- Stationary gear round which a stirrer's planet gear rolls, in a greased and sealed chamber at up to 100 °C.
- Datum: the main axis and the seat face on the housing's neck; levels count downward.
- Neck: flat seat face 43.8 mm across, with a 31.96 mm spigot that runs 20 mm down through the gear. The neck is aluminium.
- Planet: 22 teeth, module 1.5, 20 degrees, 10 mm wide from the datum down, its axis 52.5 mm from the main axis.
- The planet shaft must turn 2.18 times an orbit, measured on its carrier.
- A rotating boss passes 11 mm below the datum, from 38 mm off the axis outward.
- Tooth force: about 150 N when a blade's tip jams. It reverses.

The ratio asks for 2.18 × 22 = 48 teeth, and 1.5 × (48 + 22) / 2 gives the 52.5 mm between the axes.

The load is small: 150 N on a tooth 10 mm wide bends its root by about 150 / (10 × 1.5 × 0.4) = 25 MPa. Wear from rolling all day matters more, so the gear is 16MnCr5, hobbed, case-hardened and ground. The teeth are thinned by 0.12 mm for backlash. The gear is as wide as the planet, and its lower face stays 1 mm above the passing boss.

The 32 mm bore centres it on the spigot, with a chamfer to start it.

Three M3 screws hold it to the neck. They take 150 × 36 / (3 × 19.25) = 94 N each. Their radius of 19.25 mm suits the narrow seat face, and it keeps the 5.5 mm heads 0.5 mm off the spigot, which still stands there below the gear.

CAD program (build123d, mm):

```python
"""Fixed gear. Its origin is on the main axis, 25 mm above the seat face; z runs up."""

import math
from build123d import *

sin = lambda degrees: math.sin(math.radians(degrees))
cos = lambda degrees: math.cos(math.radians(degrees))
polar = lambda r, degrees: (r * cos(degrees), r * sin(degrees))
CLEAR = {3: 3.4, 4: 4.5, 5: 6, 6: 6.6, 8: 8.5}  # clearance holes
GEAR_SEAT_D = 32
GEAR_Z = -25
NECK_END = -45.2
MODULE = 1.5
FIXED_TEETH = 48
GEAR_W = 10
BACKLASH = 0.12
GEAR_SCREW_R, GEAR_SCREW_ANGLES = 19.25, (0, 120, 240)


def teeth(count, plane):
    """An involute spur gear of 20 degrees with a tooth on +x."""
    pitch = MODULE * count / 2
    base, tip, root = pitch * cos(20), pitch + MODULE, pitch - 1.25 * MODULE
    involute = lambda r: math.degrees(math.tan(math.acos(base / r)) - math.acos(base / r))
    half = lambda r: math.degrees((math.pi * MODULE / 2 - BACKLASH) / (2 * pitch)) + involute(pitch) - involute(max(r, base))
    radii = [root + (tip - root) * k / 4 for k in range(5)]
    with BuildSketch(plane) as sketch:
        with BuildLine():
            for a in (360 * k / count for k in range(count)):
                Spline(*[polar(r, a - half(r)) for r in radii])
                RadiusArc(polar(tip, a - half(tip)), polar(tip, a + half(tip)), -tip)
                Spline(*[polar(r, a + half(r)) for r in radii])
                RadiusArc(polar(root, a + half(root)), polar(root, a + 360 / count - half(root)), -root)
        make_face()
    return sketch.sketch


GEAR_SCREWS = [polar(GEAR_SCREW_R, a) for a in GEAR_SCREW_ANGLES]

with BuildPart() as gear:
    extrude(teeth(FIXED_TEETH, Plane.XY.offset(GEAR_Z)), GEAR_W, dir=(0, 0, -1))
    with Locations((0, 0, GEAR_Z)):
        CounterSinkHole(GEAR_SEAT_D / 2, GEAR_SEAT_D / 2 + 0.4, counter_sink_angle=90)
    with Locations(*GEAR_SCREWS):
        Hole(CLEAR[3] / 2, depth=-2 * NECK_END)

result = gear.part
```
